Please design the tread for the wheels of a 13 kg sewer crawler. It has to grip wet, silted concrete and clay pipe, and survive grit. We need 1,600 a year.

It sits on a cast aluminium barrel 36 mm wide. Measured from the wheel's outer face, the barrel's radius is 83 at the face, 83.6 at 14 mm and 83 again at 36 mm. The finished wheel must be 200 mm in diameter, as that sets the ride height, and the tread may not stand out past either face of the barrel. In narrow pipes the crawler rests on the outer edge of the tread.

Each wheel carries 32 N and is driven both ways with up to 4.5 N m. Temperatures run from -10 to 50 °C, often under water.

Grip and abrasion matter most here, so I use natural rubber, accepting that oil swells it. At 1,600 a year a mould pays, and the rubber is pressed and vulcanised straight onto the barrel. The bond has little to do: 4.5 N m at 83 mm radius is 54 N over some 18,000 mm².

The tyre is 35 mm wide, 0.5 mm inside each face. About 9 mm of rubber lies under the grooves. Above it stand two rows of 20 lugs, 7.5 mm high, tapering from about 11 mm at the foot to 6.5 at the tip, with open gaps between them for silt.

The rows are staggered by half a pitch, so a lug meets the floor every 9 degrees. They meet at the middle, where the mould parts, so each half forms one row. Toward the sides the lugs drop by 1 mm and then slope off, which blunts the edge that a narrow pipe loads.

CAD program (build123d, mm):

```python
"""Tyre. Vulcanised onto the rim: two staggered rows of lugs that meet at the middle."""

from build123d import *

WHEEL_D = 200
RIM_R = 83
RING_R = 79
RIM_W = 36
SPOKE_DEEP = 14
RIM_CROWN = 83.6
RIM_TAIL = 83
TREAD_R, SHOULDER_R, SHOULDER_W, TYRE_INSET = 92.5, 90.5, 4, 0.5
LUGS, LUG_ROOT, LUG_TIP, LUG_SIDE, LUG_DROP = 20, 13, 6.5, 4, 1


def outline(points):
    """A polygon through the points, whichever way round they run."""
    area = sum(a[0] * b[1] - b[0] * a[1] for a, b in zip(points, [*points[1:], points[0]]))
    Polygon(*(points if area > 0 else points[::-1]), align=None)


def turned(points):
    """A half section (radius, z), to revolve about Z."""
    with BuildSketch(Plane.XZ) as half:
        outline(points)
    return half.sketch


BARREL = [(RIM_R, 0), (RIM_CROWN, -SPOKE_DEEP), (RIM_TAIL, -RIM_W)]

top, low, mid, r = -TYRE_INSET, TYRE_INSET - RIM_W, -RIM_W / 2, WHEEL_D / 2
with BuildPart() as lugs:
    for k, edge in enumerate((top, low)):
        with BuildSketch(Plane.XY.offset(mid)):
            with PolarLocations((r + SHOULDER_R - 1) / 2, LUGS, k * 180 / LUGS):
                high = (r - SHOULDER_R + 1) / 2
                outline([(-high, -LUG_ROOT / 2), (high, -LUG_TIP / 2), (high, LUG_TIP / 2), (-high, LUG_ROOT / 2)])
        extrude(amount=edge - mid)
    revolve(turned([(RIM_R, top), (SHOULDER_R, top), (r - LUG_DROP, top - LUG_SIDE), (r, top - 3 * LUG_SIDE), (r, low + 3 * LUG_SIDE),
                    (r - LUG_DROP, low + LUG_SIDE), (SHOULDER_R, low), (RIM_R, low)]), Axis.Z, mode=Mode.INTERSECT)
with BuildPart() as tyre:
    revolve(turned([(RING_R, top), (SHOULDER_R, top), (TREAD_R, top - SHOULDER_W), (TREAD_R, low + SHOULDER_W), (SHOULDER_R, low), (RING_R, low)]), Axis.Z)
    add(lugs.part)
    revolve(turned([(0, 0), *BARREL, (0, -RIM_W)]), Axis.Z, mode=Mode.SUBTRACT)

result = tyre.part
```
